Our switch must snap over by spring at any hand speed. This plate links handle, spring and blades. It turns 122° on a 14 mm journal, in a gap 5.7 mm wide.

From the pivot, angles up from level at the supply end, at OFF:
- The spring's rivet, with a 6 mm tail, sits at 50 mm and 247°. It swings through 180° (dead centre, 550 N) to 125° at ON. The spring's seat, 31 mm square, bears on the rivet's 16 mm collar and reaches across the plate's plane. So does the 32 mm coil behind it, which runs to a post 160 mm out at 180°.
- A 14 mm rod that carries the blades sits at 42 mm and 108°; ON is 63°. Either way, the plate turns 77° before striking it.
- The handle's 13 mm drive arm crosses at 88 mm and 42°, and rests on the plate. It pushes both ways with up to 460 N, at dead centre 74 mm out, yet the plate must be able to run 53° ahead.

The cover is 104 mm above. The pan is 79 mm below, with a slot 11 mm wide that the fork dips through at ON, and the back of the box is 102 mm below. We build 1,200 a year.

Three parts act on one plate, so each gets its own feature in a flat profile.

- **Fork for the handle:** 64° wide. The drive arm fills about 11° of it, and the rest lets the plate run ahead once the spring takes over. At OFF the lower prong lies just under the arm. The prongs reach 95 mm, past the contact at 88.
- **Curved slot for the rod:** 15 mm wide on a 42 mm radius, long enough for 77° of free travel. Its ends strike the rod, and by then the plate is past dead centre and driven by the spring.
- **Tail for the spring:** a 6.1 mm hole at 50 mm, in a rounded eye.

The neck that the handle bends is the 7.9 mm between the fork's floor, near its upper corner, and the slot. The arm pushes 23 mm further out, which bends it with 460 x 23 / (5 x 7.9² / 6) = 203 MPa, against a yield of 355 MPa for S355. The 5 mm plate fits the gap with running play. I chose S355 over milder steel because the slot ends take a blow at every operation.

The profile is laser cut, which needs no die. The pivot and rivet holes are drilled for fit, and the plate is zinc plated.

The part in CadQuery (millimetres):

```python
"""Snap plate. As it stands at OFF: a wide fork for the drive arm, a lost-motion slot for the bail and a tail for the main spring."""

from math import asin, atan2, cos, degrees, hypot, radians, sin, tan
import cadquery as cq

HEAVY = 5
AXIS_Y = 120
PLAY = 0.3
MECH_X = -188
ARM_T = 10
PIVOT_D = 14
PIVOT_HOLE = PIVOT_D + 0.1
BAIL_D = 14
BAIL_R = 42
BAIL_OFF = 108
BAIL_SWING = 45
PAST_OFF, PAST_ON = 67, 55
SNAP_X, SNAP_SWING = MECH_X + ARM_T + 2 * PLAY, PAST_OFF + PAST_ON
FORK = 64
PRONG_R = 95
TOGGLE_R = 50
TOGGLE_D = 16
RIVET_TAIL = 6
RIVET_HOLE = RIVET_TAIL + 0.1
HANDLE_X = -88
DRIVE_Y = AXIS_Y + 65
DRIVE_RISE = 35
DRIVE_D = 13


def polar(r, angle):
    return r * cos(radians(angle)), r * sin(radians(angle))


def prong_angle():
    """At OFF the fork's lower prong lies under the drive arm and keeps the handle on its stop."""
    out, up = DRIVE_Y - AXIS_Y, (HANDLE_X - SNAP_X - HEAVY) * tan(radians(DRIVE_RISE))
    middle = atan2(up, out)
    half_arm = PLAY + DRIVE_D / 2 * hypot(sin(middle), cos(middle) / cos(radians(DRIVE_RISE)))
    return degrees(middle - asin(half_arm / hypot(out, up)))


def curved_slot(r, start, sweep, width):
    inner, outer = r - width / 2, r + width / 2
    middle, end = start + sweep / 2, start + sweep
    return (
        cq.Workplane("XY")
        .moveTo(*polar(outer, start))
        .threePointArc(polar(outer, middle), polar(outer, end))
        .tangentArcPoint(polar(inner, end), relative=False)
        .threePointArc(polar(inner, middle), polar(inner, start))
        .tangentArcPoint(polar(outer, start), relative=False)
        .close()
        .extrude(HEAVY)
    )


lower = prong_angle()
upper, lost = lower + FORK, SNAP_SWING - BAIL_SWING
eye = TOGGLE_D / 2 - 0.5
toggle = polar(-TOGGLE_R, PAST_OFF)
tail = [polar(hypot(x, y), degrees(atan2(y, x)) + PAST_OFF)
        for x, y in ((-32, eye), (-TOGGLE_R, eye), (-TOGGLE_R, -eye), (-40, -eye), (-12, -16))]
plate = (
    cq.Workplane("XY")
    .polyline([polar(PRONG_R, lower - 7), polar(PRONG_R, lower), polar(50, lower), polar(57, upper), polar(PRONG_R, upper),
               polar(PRONG_R, upper + 7), polar(60, 122), polar(60, 160), polar(58, 194), *tail[:2]])
    .threePointArc(polar(-TOGGLE_R - eye, PAST_OFF), tail[2])
    .lineTo(*tail[3])
    .lineTo(*tail[4])
    .close()
    .extrude(HEAVY)
    # every corner but the two where the tail runs into its round end
    .edges("|Z")
    .filter(lambda e: hypot(e.Center().x - toggle[0], e.Center().y - toggle[1]) > TOGGLE_D / 2)
    .fillet(4)
    .cut(curved_slot(BAIL_R, BAIL_OFF + 0.6, lost - 1.2, BAIL_D + 1))
    .faces(">Z")
    .workplane(origin=(0, 0, 0))
    .hole(PIVOT_HOLE)
    .pushPoints([toggle])
    .hole(RIVET_HOLE)
)

result = plate
```
